This contact joins the lower cap of a 10 x 38 fuse to a wire terminal, for 10 A at 500 V DC in air at 60 °C. y runs from the fuse holder's middle toward its lower end, heights from the contact's seat.
- Cap: 10.3 mm across. At y = 18.5 its axis is 9.3 high, sloping 10 degrees. It arrives end on, moving toward greater y, whenever the fuse carrier is shut.
- Carrier: a cradle 7 mm wide travels beneath the cap, down to 1.5 high.
- Holder: 14.4 mm wide inside. A slot 1.1 high at y = 9.6 to 12 can hold the contact down. A wall at y = 23.8 to 25.3 has an opening 1.1 high, 2.6 wide to one side of the middle and 5 to the other.
- Terminal: an M5 screw at y = 30.5 presses down with about 2.5 kN, inside a cage 8.8 wide and 10 long.
- 120,000 a year.

The contact must spring and conduct, so it is stamped from 0.8 mm phosphor bronze and silver plated. One piece runs from the jaws to the screw, with no joint between.

The jaws stand 9.8 mm apart, so a 10.3 mm cap pushes each out by 0.25. I estimate 10 N a jaw, to be tested. They are 11.8 high and reach 2.5 mm above the cap's axis, and the 7 mm cradle passes between them. Because the cap comes end on, the jaws have wings on that side, flared to a mouth about 12 mm wide. Bends have an inside radius of 1.6, two thicknesses, so the bronze doesn't crack.

A toe lies in the holder's slot and keeps the contact down. The tail is 6.2 mm wide and notched to 5 where it passes the wall, so its shoulders stop it from sliding lengthwise. The notch is the narrowest place: 10 A/(5 x 0.8) = 2.5 A/mm². Beyond it the tail runs the full length of the cage.

The model, in FreeCAD:

```python
"""Lower fuse clip."""

import math

import FreeCAD as App
import Part
from FreeCAD import Vector

RIB = 1.5
PLAY = 0.2
FUSE_D = 10.3
CLIP_T, TAIL_W, NOTCH_W, TOE_L = 0.8, 6.2, 5, 2.2
JAW_Y, JAW_W, JAW_H, JAW_BITE, TOE_Y = (18.5, 13.5), (6, 7), (11.8, 14.2), (0.25, 0.35), (12, 9.7)
FLARE_L, FLARE_OUT = 2.5, 1.1
TERMINAL_Y = 30.5
CAGE_L = 10
BULKHEAD_Y = TERMINAL_Y - CAGE_L / 2 - PLAY - RIB / 2


def bent(points, t, radius):
    """Section of a strip, bent along this middle line."""
    points = [Vector(x, y, 0) for x, y in points]
    r = radius + t / 2
    # points of the middle line, each with its direction there
    path = [(points[0], (points[1] - points[0]).normalize())]
    for a, b, c in zip(points, points[1:], points[2:]):
        u, v = (b - a).normalize(), (c - b).normalize()
        half = u.getAngle(v) / 2
        setback = r * math.tan(half)
        inward = (v - u).normalize()
        path += [
            (b - u * setback, u),
            (b + inward * (r / math.cos(half) - r), (u + v).normalize()),
            (b + v * setback, v),
        ]
    path.append((points[-1], (points[-1] - points[-2]).normalize()))

    left, right = [[p + Vector(-d.y, d.x, 0) * s for p, d in path] for s in (t / 2, -t / 2)]
    right.reverse()
    edges = []
    # along one side, across the end, and back along the other
    for side, other in ((left, right), (right, left)):
        for i in range(0, len(side), 3):
            edges.append(Part.LineSegment(side[i], side[i + 1]).toShape())
            if i + 3 < len(side):
                edges.append(Part.Arc(side[i + 1], side[i + 2], side[i + 3]).toShape())
        edges.append(Part.LineSegment(side[-1], other[0]).toShape())
    return Part.Face(Part.Wire(edges))


def both_sides(half):
    return [(-x, y) for x, y in reversed(half)] + half


upper = False

jaw, y, width, top = (FUSE_D + CLIP_T) / 2 - JAW_BITE[upper], JAW_Y[upper], JAW_W[upper], JAW_H[upper]
lip, edge, toe = [(jaw + FLARE_OUT, top + FLARE_L)] if upper else [], y - width / 2 - 0.6, TOE_Y[upper] - TOE_L

section = bent(both_sides([(jaw, CLIP_T / 2), (jaw, top), *lip]), CLIP_T, 2 * CLIP_T)
section = section.rotated(Vector(0, 0, 0), Vector(1, 0, 0), 90).translated(Vector(0, y - width / 2, 0))
clip = section.extrude(Vector(0, width, 0))

if not upper:  # the lower cap comes end on
    section = bent([(jaw, y), (jaw, edge), (jaw + FLARE_OUT, edge - FLARE_L)], CLIP_T, 2 * CLIP_T)
    flare = section.translated(Vector(0, 0, top)).extrude(Vector(0, 0, -4.5))
    clip = clip.multiFuse([flare, flare.mirror(Vector(0, 0, 0), Vector(1, 0, 0))])

tail = Part.makeBox(TAIL_W, TERMINAL_Y + CAGE_L / 2 - toe, CLIP_T, Vector(-TAIL_W / 2, toe, 0))
tail = tail.makeFillet(1, [e for e in tail.Edges if e.BoundBox.ZLength > CLIP_T / 2])
for x in (-NOTCH_W / 2 - 2, NOTCH_W / 2):
    notch_y = BULKHEAD_Y - RIB / 2 - PLAY
    tail = tail.cut(Part.makeBox(2, RIB + 2 * PLAY, CLIP_T, Vector(x, notch_y, 0)))

result = clip.fuse(tail).removeSplitter()
Part.show(result)
```
